A servo motor's rotor has two rows of eight magnets, each row on its own iron core, so 6,000 cores are needed a year. The rows sit end to end on a 22.02 mm shaft, 25 mm long each, and one straight key, 4 mm wide and 1.5 mm proud of the shaft, serves both. The second row must stand 7.5° round from the first. The magnets are 40° arcs at 45° pitch, 25 mm long, with an inner radius of 17.27 mm; they are bonded on and need placing while the glue sets. Together the two rows pass 7.2 Nm at peak, and the gap field is about 0.95 T.

The field in a rotor core hardly changes, so it needs no laminations, and a solid sintered steel ring will do. Pressing also forms the keyway and the magnet ribs, which would otherwise be milled. Only the bore is ground, to 22.00 mm, for a 0.02 mm press.

The keyway lies 3.75° off a pole. Turned end for end, the same core has it 3.75° to the other side, so two identical parts on one key give the 7.5° step.

Eight ribs, 1.3 mm wide and 0.5 mm high, stand in the 1.5 mm gaps between the magnets and place them. The outside is 34.5 mm, which leaves a 0.02 mm glue line. The ring is 6.25 mm thick, and half a pole's flux gives about 1.1 T in it. The bore's chamfers end in a 0.15 mm flat, so the punches have no feather edge.

CAD program (CadQuery, mm):

```python
"""Rotor core. Its chamfers end in a flat, for the punches."""

import cadquery as cq

LAMINATIONS, LAMINATION = 100, 0.5
STACK = LAMINATIONS * LAMINATION
POLES = 8
ROWS = 2
ROW = STACK / ROWS
SKEW = 7.5  # half of the cogging period between the rows; with the 40 degree arc it leaves 1% of the rated torque
RIB, RIB_HIGH = 1.3, 0.5  # between the magnets
CORE = 34.5
CORE_BORE = 22
CORE_CHAMFER = 0.5
CORE_FLAT = 0.15
CORE_KEY = (4, 40, 2.5)
KEY_PLAY = 0.05
KEY_ROOF = 0.2


def hub_keyway(key, bore, angle):
    """The keyway in a bore."""
    roof, width = bore / 2 + key[0] - key[2] + KEY_ROOF, key[0] + KEY_PLAY
    return (
        cq.Workplane("XY")
        .box(roof, width, ROW, centered=(False, True, False))
        .edges(">X and |Z")
        .fillet(KEY_ROOF)
        .rotate((0, 0, 0), (0, 0, 1), angle)
    )


def core_body():
    """A pole lies on +X, and ribs place the magnets."""
    body = cq.Workplane("XY").circle(CORE / 2).extrude(ROW)
    rib = (
        cq.Workplane("XY")
        .box(2 * RIB_HIGH, RIB, ROW, centered=(True, True, False))
        .edges("|Z")
        .fillet(0.2)
        .translate((CORE / 2, 0, 0))
    )
    for i in range(POLES):
        body = body.union(rib.rotate((0, 0, 0), (0, 0, 1), (i + 0.5) * 360 / POLES))
    return body


def core_hole():
    """The keyway lies half of the skew off a pole, so a core that is turned over carries the skewed row."""
    bore = cq.Workplane("XY").circle(CORE_BORE / 2).extrude(ROW)
    return bore.union(hub_keyway(CORE_KEY, CORE_BORE, 180 + SKEW / 2))


flat = CORE_BORE / 2 + CORE_FLAT
core = core_body().cut(core_hole())
for z, way in ((0, 1), (ROW, -1)):
    chamfer = (
        cq.Workplane("XZ")
        .polyline([(0, z), (flat + CORE_CHAMFER, z), (flat, z + way * CORE_CHAMFER), (0, z + way * CORE_CHAMFER)])
        .close()
        .revolve(360, (0, 0, 0), (0, 1, 0))
    )
    core = core.cut(chamfer)

result = core
```
